If a robot's elbow overruns at full speed, a pin on its housing has to take up 28 J; it may be spoilt by that, and is then replaced from outside. It stands in a cast A356 boss, 24 mm across and solid for 31 mm below its face, which may be pressed with 160 MPa at most. The other link strikes it from 8 mm above that face, in a slot that leaves room up to 21 mm above; a bought soft cap, 10 mm across and 13 mm long, covers the end that is struck, coolant reaches the pin, and 1,500 are used a year.

The pin needs a weak place that bends before the casting suffers, so it has a thin neck on a thick shank. I turn it from 42CrMo4, tempered to a tensile strength of 800 to 900 MPa and a yield of about 650 MPa. It hardens as it bends, so the tensile strength sets the greatest force on the boss; a harder pin, with a yield of 900 MPa and a tensile strength of 1,100 MPa, would press the boss with 187 MPa.

A 7 mm neck gives way at 7³/6 · 650 = 37 N m, and resists with 7³/6 · 900 = 51 N m at most. It bends just above a 1 mm shoulder, so the lever to the blow is 7 mm and the force 5.3 kN at first and 7.4 kN at most. Even at the lower force 28 J are used up in 5.3 mm.

The shank is 12 mm thick and 24 mm deep. It presses the boss with 6 · 7,400 · (8 + 12) / (12 · 24²) + 7,400 / (12 · 24) = 154 MPa, just within the limit, and leaves 6 mm of metal round it. It is ground 0.025 mm over size to stay in by its press fit.

The neck ends 19 mm above the face, so the cap fits over it inside the slot. An M4 thread in the tip draws the bent pin, and paint protects it.

CAD program (FreeCAD, mm):

```python
"""J3 stop buffer."""

import FreeCAD as App
import Part
from FreeCAD import Vector

LEAD_IN = 0.5
PITCH = {3: 0.5, 4: 0.7, 5: 0.8, 6: 1, 8: 1.25, 10: 1.5}
STOPS = {"J1": dict(shank=14, sunk=30, neck=10, high=30), "J3": dict(shank=12, sunk=24, neck=7, high=19)}
PIN_GRIP, PIN_SHOULDER = 0.025, 1  # on the shank; the cone up to the neck
PIN_THREAD = {"J1": (5, 6), "J3": (4, 6)}  # in the tip, to draw the pin by


def turned(*profile):
    """A solid of revolution about Z, from points (radius, height)."""
    points = [Vector(r, 0, z) for r, z in profile]
    face = Part.Face(Part.makePolygon(points + points[:1]))
    return face.revolve(Vector(0, 0, 0), Vector(0, 0, 1), 360)


def tap(shape, thread, depth, place):
    """Blind threads; the tap drill goes two pitches deeper and ends in its point."""
    core, deep = (thread - PITCH[thread]) / 2, depth + 2 * PITCH[thread]
    tool = turned((0, -deep - core * 0.36), (core, -deep), (core, -depth), (thread / 2, -depth), (thread / 2, 2), (0, 2))
    return shape.cut(tool.translated(place))


def nose(d, length):
    """The end and the flank of a pilot that points to -z, with its lead-in."""
    return [(d / 2 - LEAD_IN, -length), (d / 2, LEAD_IN - length), (d / 2, 0)]


def stop_profile(joint):
    """z = 0 on the casting."""
    shank, sunk, neck, high = STOPS[joint].values()
    return [(0, -sunk), *nose(shank + PIN_GRIP, sunk), (neck / 2, PIN_SHOULDER), (neck / 2, high - LEAD_IN), (neck / 2 - LEAD_IN, high), (0, high)]


joint = "J3"

pin = turned(*stop_profile(joint))
pin = tap(pin, *PIN_THREAD[joint], Vector(0, 0, STOPS[joint]["high"]))

result = pin
Part.show(result)
```
